A target drone's satellite receiver needs a level seat with a clear view up through the plastic top skin.

- The receiver is 32 mm across, 12 mm high, weighs 16 g and contains a compass. It is held by double-sided tape.
- The only support is a 4 mm plywood bulkhead, which may be slotted but must stay closed: it keeps the tank's petrol from the batteries behind. Its rear face and the thrust line are the datum.
- The autopilot hangs on the same face below. It reaches 20 mm aft, and its top is 18 mm above the thrust line. The receiver's middle is to be 17 mm behind the face.
- Launch gives 6.2 g. The engine shakes it in every flight.
- Hands reach past it through a hatch just behind.
- 150 a year.

At 6.2 g the receiver weighs only 1 N, so handling and shaking decide more than strength. A bracket with screws would add metal next to the receiver's compass. A plain shelf of laser-cut 6 mm plywood, bonded into the bulkhead, does the job without any.

It stands out by 33 mm, just to the receiver's rear edge at 17 + 16 mm. Its width of 40 mm leaves 4 mm on each side. The rear corners are rounded to 8 mm, since hands pass there.

A tab 32 mm wide fills the bulkhead's 4 mm thickness. The 4 mm shoulders on either side stop against the face and keep the shelf square. The tab's edges give 2 × (32 + 6) × 4 = 304 mm² of bond. The adhesive must fill the slot all round, since it also seals the bulkhead against petrol. With its underside 23 mm above the thrust line, the shelf clears the autopilot by 5 mm.

CAD program (CadQuery, mm):

```python
"""Receiver shelf. Holds the satellite receiver up under the top skin.

x runs aft from the bulkhead's rear face; z = 0 is the shelf's underside, 23 mm above the thrust line.
"""

import cadquery as cq

PIN_FRAME = (868, 4)
SHELF = (33, 40, 6)
SHELF_TAB = 32

tab = cq.Workplane("XY", origin=(-PIN_FRAME[1], 0, 0)).box(
    PIN_FRAME[1], SHELF_TAB, SHELF[2], centered=(False, True, False)
)
shelf = (
    cq.Workplane("XY")
    .box(*SHELF, centered=(False, True, False))
    .edges("|Z and >X")
    .fillet(8)
    .union(tab)
)

result = shelf
```
